The underside of a drone's body needs a cover for the electronics under its bottom plate. The datum is the centre of the plate's underside, in mm. The upper cover ends 2 above it, with faces at 161, 151.5, 158 and 150 from the centre at 0°, 31.5°, 60° and 90°, mirrored. Under the plate hang a current sensor, 26 x 36 x 22, at (0, -39), and two radios at (±54, 0) whose antennas reach 23 down and 72 fore and aft. Leg brackets fill x beyond ±84, y within ±24. Six M5 bolts with their nuts end 13.5 down, at (±85, 0) and (±42.5, ±73.6). Four 7 mm posts pass at (±68, ±62), and the cover slides down them for service. The battery's top is 51 down. M3 screws from below stand at (±28, ±138) and (±132, ±38); allow for 0.8 of scatter over 282. Grommets need an 11 mm hole at (60, 78) and a 40 x 20 slot at (-48, -95). 120 a year.

The antennas sit inside, so the cover must let radio through. At 120 a year a mould isn't worth making. Sintered PA12 suits both, filled and painted.

The shell is 1.2 mm thick and follows the upper cover's twelve faces, with a 0.3 mm gap at the seam. Round its edge it reaches only 8 mm down. A pan, 148 by 248 mm, goes down to 27 mm where the electronics hang, which leaves 2.8 mm under the antennas and 24 mm above the battery for its leads.

Eight round bosses reach up to the plate, so the screws clamp solid nylon and don't pull the thin shell in. The screw heads sit in recesses. The holes are slots, 3.6 by 4.4 mm, that point at the centre and take up the scatter of the print.

Notches 52 mm wide, open to the sides from x = 76, clear the leg brackets. The post holes are 7.6 mm, so the cover slides down freely.

The part in FreeCAD (millimetres):

```python
"""Belly cover. The origin lies 21 mm above the brief's datum: the plate's underside is at z = -21."""

import FreeCAD as App
import Part
from FreeCAD import Vector
from math import atan2, cos, degrees, radians, sin, tan

HALF_GAP = 19
LOWER_T = 2
UNDER = -HALF_GAP - LOWER_T
BODY_FACES = ((0, 161), (31.5, 151.5), (60, 158), (90, 150))  # direction and distance of each facet
SEAM_Z = -19
COVER_CORNER_R = 8
COVER_SCREWS = ((28, 138), (132, 38))
COVER_SLOT = (4.4, 3.6)
PAN_LEAD_HOLE = (-48, -95)
PAN_LEAD_SLOT = (40, 20)
PAN_SERVO_HOLE = (60, 78)
PAN_SERVO_D = 11
BELLY_Z, BELLY_WALL, BELLY_SEAM, PAN_SIZE, PAN_Z, PAN_CORNER_R, LEG_NOTCH = -29, 1.2, 0.3, (148, 248), -48, 14, (76, 26)
POST_D = 7
POST_AT = (68, 62)


def turned(point, angle):
    x, y, a = *point, radians(angle)
    return x * cos(a) - y * sin(a), x * sin(a) + y * cos(a)


def quadrants(*points):
    return [(sx * x, sy * y) for x, y in points for sx, sy in ((1, 1), (-1, 1), (-1, -1), (1, -1))]


def body_corners(inset):
    """The twelve corners of the body's plan."""
    corners = []
    for (a, p), (b, q) in zip(BODY_FACES, BODY_FACES[1:]):
        step = radians(b - a)
        corners.append(turned((p - inset, (q - inset - (p - inset) * cos(step)) / sin(step)), a))
    return sorted(quadrants(*corners), key=lambda c: atan2(c[1], c[0]))


def rounded(points, radius, z):
    corners = [Vector(x, y, z) for x, y in points]
    arcs = []
    for last, corner, following in zip(corners[-1:] + corners[:-1], corners, corners[1:] + corners[:1]):
        back = (last - corner).normalize()
        ahead = (following - corner).normalize()
        half = back.getAngle(ahead) / 2
        setback = radius / tan(half)
        middle = corner + (back + ahead).normalize() * (radius / sin(half) - radius)
        arcs.append((corner + back * setback, middle, corner + ahead * setback))
    edges = []
    for arc, following in zip(arcs, arcs[1:] + arcs[:1]):
        edges.append(Part.Arc(*arc).toShape())
        edges.append(Part.LineSegment(arc[2], following[0]).toShape())
    return Part.Wire(edges)


def rounded_rectangle(length, width, radius, z, at=(0, 0)):
    return rounded([(at[0] + x, at[1] + y) for x, y in quadrants((length / 2, width / 2))], radius, z)


def plan(inset, z=0, radius=COVER_CORNER_R):
    return rounded(body_corners(inset), radius, z)


def slot_toward(at, target, length, width, z):
    a, r = (length - width) / 2, width / 2
    slot = Part.Face(Part.Wire([
        Part.LineSegment(Vector(-a, -r, 0), Vector(a, -r, 0)).toShape(),
        Part.Arc(Vector(a, -r, 0), Vector(a + r, 0, 0), Vector(a, r, 0)).toShape(),
        Part.LineSegment(Vector(a, r, 0), Vector(-a, r, 0)).toShape(),
        Part.Arc(Vector(-a, r, 0), Vector(-a - r, 0, 0), Vector(-a, -r, 0)).toShape(),
    ]))
    angle = degrees(atan2(target[1] - at[1], target[0] - at[0]))
    slot.Placement = App.Placement(Vector(at[0], at[1], z), App.Rotation(Vector(0, 0, 1), angle))
    return slot


def cover_slots(z):
    """They point at the centre, so the screws pass however the nylon has shrunk, and keep the cover centred."""
    return [slot_toward(at, (0, 0), *COVER_SLOT, z) for at in quadrants(*COVER_SCREWS)]


def belly_form(inset):
    floor, top = BELLY_Z + inset, SEAM_Z - BELLY_SEAM + inset
    body = Part.makeLoft([plan(2.5 + inset, floor), plan(inset, BELLY_Z + 4 + inset / 2), plan(inset, top)], True, True)
    sections = []
    for z, side, end in ((PAN_Z + inset, 1, 6), (floor, 0, 0)):
        sections.append(rounded_rectangle(
            PAN_SIZE[0] - 2 * (side + inset), PAN_SIZE[1] - 2 * (end + inset), PAN_CORNER_R - inset, z))
    pan = Part.makeLoft(sections, True, True)
    return body.fuse(pan).removeSplitter()


def make_belly_cover():
    screws = [Vector(x, y, BELLY_Z) for x, y in quadrants(*COVER_SCREWS)]
    cover = belly_form(0).cut(belly_form(BELLY_WALL))
    cover = cover.fuse([Part.makeCylinder(4.6, UNDER - BELLY_Z, at) for at in screws]).removeSplitter()
    cover = cover.cut([Part.makeCylinder(3.3, 4, at) for at in screws])
    cover = cover.cut([slot.extrude(Vector(0, 0, UNDER - BELLY_Z)) for slot in cover_slots(BELLY_Z)])

    notches = []
    for x in (LEG_NOTCH[0] + 50, -LEG_NOTCH[0] - 50):
        notch = Part.Face(rounded_rectangle(100, 2 * LEG_NOTCH[1], 4, PAN_Z, (x, 0)))
        notches.append(notch.extrude(Vector(0, 0, 40)))
    cover = cover.cut(notches)

    cover = cover.cut([Part.makeCylinder(POST_D / 2 + 0.3, 4, Vector(x, y, PAN_Z - 2)) for x, y in quadrants(POST_AT)])
    cover = cover.cut(Part.makeCylinder(PAN_SERVO_D / 2, 4, Vector(*PAN_SERVO_HOLE, PAN_Z - 2)))
    lead = Part.Face(rounded_rectangle(*PAN_LEAD_SLOT, 6, PAN_Z - 2, PAN_LEAD_HOLE))
    return cover.cut(lead.extrude(Vector(0, 0, 4)))


result = make_belly_cover()
Part.show(result)
```
